Under the shoulder shelf of a SCARA robot hangs a lower plate that steadies the arm, and this piece joins the two and backs the arm's end stops. Take x from the centre line, y backward from the lift's rail seats and z from the top of the shelf's lip. The shelf's underside is at z -8. Three M6 screws at x -34, 0 and 34, y -107.5 go up through it into a bridge whose threads start at z 10. The lower plate's top is at z -43, with M5 screws at x ±58, y -107 and x ±49, y -119. Two pads sit on a face at y -126, centred at x ±43.5, z -25.5, each with four M2.5 screws at ±13 and ±4 mm. A pad can push backward with 1.3 kN. The arm's root turns to y -133.5; a cable chain stands behind y -97. We build 150 a year.

The neighbours leave a gap 35 mm high, and everything bolts to flat faces, so a plain block milled from 6061 bar and anodised does the job. It is 130 mm wide and 25 mm deep, from y -126 to -101, which keeps it 4 mm off the cable chain and 7.5 mm off the arm's root.

The three M6 holes are counterbored 22 mm deep from below. The heads then seat 13 mm under the shelf, M6 x 45 screws reach the bridge, and the lower plate can lie flat over them.

A push of 1.3 kN on a pad acts 17.5 mm below the joint and tips the block about its rear edge, 6.5 mm behind the screws. That pulls with 1.3 × 17.5 / 6.5 = 3.5 kN. Even one M6 screw, tightened to about 9 kN, holds it. The M5 threads are 9.5 mm deep, and the M2.5 threads 5.5 mm.

The model, in FreeCAD:

```python
"""Hanger block."""

import math
import FreeCAD as App
import Part
from FreeCAD import Vector

DOWN = Vector(0, 0, -1)
FRONT = Vector(0, -1, 0)
SIDES = (-1, 1)
BRIDGE_BACK = -101
BRIDGE_FRONT = -114
BRIDGE_Y = (BRIDGE_BACK + BRIDGE_FRONT) / 2
LIP_T = 8
PLINTH_H = 10
HANGER_X = 65
HANGER_FRONT = -126
HANGER_H = 35
LOWER_PLATE_T = 8
STOP_X = 43.5
STOP_Z = -25.5
STOP_HOLES = [(s * 13, t * 4) for s in SIDES for t in SIDES]
METRIC = {2.5: (0.45, 2.9, 5), 5: (0.8, 5.5, 10), 6: (1, 6.6, 11)}


def rounds(points, way, d, length):
    """Cylinders that start at the points and run that way."""
    return [Part.makeCylinder(d / 2, length, p, way) for p in points]


class Screws:
    """One pattern of screws. Its points lie on the joint face, the heads lie that way from it, and grip is the clamped length."""

    def __init__(self, d, length, grip, way, points):
        self.d = d
        self.length = length
        self.grip = grip
        self.way = way
        self.points = points

    @property
    def inward(self):
        return self.way * -1

    @property
    def depth(self):
        return math.ceil(2 * (self.length - self.grip + 1.5 * METRIC[self.d][0])) / 2

    def at(self, height):
        return [p + self.way * height for p in self.points]

    def tap(self):
        pitch = METRIC[self.d][0]
        return (rounds(self.points, self.inward, self.d, self.depth)
                + rounds(self.points, self.inward, self.d - pitch, self.depth + 2 * pitch))

    def clear(self, sunk):
        hole, counterbore = METRIC[self.d][1:3]
        return (rounds(self.points, self.way, hole, self.grip)
                + rounds(self.at(self.grip), self.way, counterbore, sunk))


HANGER_SCREWS = Screws(6, 45, 31, DOWN, [Vector(x, BRIDGE_Y, PLINTH_H) for x in (-34, 0, 34)])
STOP_SCREWS = Screws(2.5, 6, 1.5, FRONT, [Vector(s * STOP_X + a, HANGER_FRONT, STOP_Z + b) for s in SIDES for a, b in STOP_HOLES])
LOWER_PLATE_SCREWS = Screws(5, 16, LOWER_PLATE_T, DOWN, [Vector(s * x, y, -LIP_T - HANGER_H) for s in SIDES for x, y in ((58, -107), (49, -119))])

block = Part.makeBox(2 * HANGER_X, BRIDGE_BACK - HANGER_FRONT, HANGER_H,
                     Vector(-HANGER_X, HANGER_FRONT, -LIP_T - HANGER_H))
block = block.makeFillet(2, [e for e in block.Edges if e.BoundBox.ZLength > HANGER_H / 2])
block = block.cut(HANGER_SCREWS.clear(sunk=HANGER_H))
block = block.cut(LOWER_PLATE_SCREWS.tap())
block = block.cut(STOP_SCREWS.tap())

result = block.removeSplitter()
Part.show(result)
```
